Two of these clips hold the load end of a 480 g breaker on its panel rail, whose edge is a round bead 3 mm thick with thinner metal behind it. The clip must snap over the bead, draw it against the flat foot of the housing, and let go when the breaker is prised off. It sits in a pocket that opens through the foot: 10.3 mm wide, 6.15 mm high and 7.45 mm deep from the foot's face. A moulded post of 3.8 mm diameter crosses the middle of the pocket's height, with its centre 5.0 mm in from that face, and is there to retain the clip. Make 600,000 a year, for indoor panels.

The clip is a U of 0.46 mm hard spring steel, 10 mm wide, formed on a multi-slide and phosphated. Its back lies between the pocket's end and the post, so a pull on the rail cannot draw it out. The arms pass the post about 5 mm apart.

Outside the foot the arms lean inward to a throat 3.1 mm from its face, just past the far side of a 3 mm bead. The sloping flanks would overlap the seated bead by nearly 0.2 mm each, so they keep pushing it toward the foot. Beyond the throat the ends flare to 3.9 mm and lead the bead in.

The free throat is 1.9 mm, and each arm opens 0.54 mm as the bead passes. Even with a rigid back, the 10.3 mm arm would see about 700 MPa (3Etδ/2L²), which hard spring strip bears.

CAD program (FreeCAD, mm):

```python
"""Rail clip. Shuts behind the 3 mm rail bead of the one-inch plug-on pattern, and draws it against the foot.

The origin is the middle of the clip's back. Y points out of the pocket, and the foot's face lies at Y = 7.2.
"""

import math
import FreeCAD as App
import Part
from FreeCAD import Vector

CLIP_T = 0.46
RAIL_W = 10


def polar(origin, length, angle):
    a = math.radians(angle)
    return origin[0] + length * math.cos(a), origin[1] + length * math.sin(a)


def bearing(start, end):
    return math.degrees(math.atan2(end[1] - start[1], end[0] - start[0]))


def both_sides(points):
    return points + [(-p[0], *p[1:]) for p in reversed(points)]


def outline(points, radius=0):
    """A polygon with rounded corners; a third number gives a corner its own radius."""
    corners = []
    for i, (u, v, *own) in enumerate(points):
        p = Vector(u, v, 0)
        r = (own or [radius])[0]
        if not r:
            corners.append((p, None, p))
            continue
        back = (Vector(*points[i - 1][:2], 0) - p).normalize()
        ahead = (Vector(*points[(i + 1) % len(points)][:2], 0) - p).normalize()
        half = back.getAngle(ahead) / 2
        inward = (back + ahead).normalize()
        reach = r / math.tan(half)
        corners.append((p + back * reach, p + inward * (r / math.sin(half) - r), p + ahead * reach))

    edges = []
    for (start, middle, end), following in zip(corners, corners[1:] + corners[:1]):
        if middle is not None:
            edges.append(Part.Arc(start, middle, end).toShape())
        edges.append(Part.LineSegment(end, following[0]).toShape())
    return Part.Face(Part.Wire(edges))


def straight(face, start, end):
    return face.translated(Vector(0, 0, start)).extrude(Vector(0, 0, end - start))


def bent(points, t, r):
    """The section of a strip of thickness t, bent at inner radius r along its middle line."""
    ways = [bearing(a, b) for a, b in zip(points, points[1:])]
    left, right = [], []
    for point, before, after in zip(points, ways[:1] + ways, ways + ways[-1:]):
        turn = (after - before + 180) % 360 - 180
        for edge, side in (left, 1), (right, -1):
            corner = polar(point, side * t / 2 / math.cos(math.radians(turn / 2)), before + turn / 2 + 90)
            edge.append((*corner, turn and (r if turn * side > 0 else r + t)))
    return outline(right + left[::-1])


clip = straight(bent(both_sides([(2.15, 12.4), (0.85, 10.4), (2.5, 7.3), (2.85, 0)]), CLIP_T, 1.9), -RAIL_W / 2, RAIL_W / 2)

result = clip
Part.show(result)
```
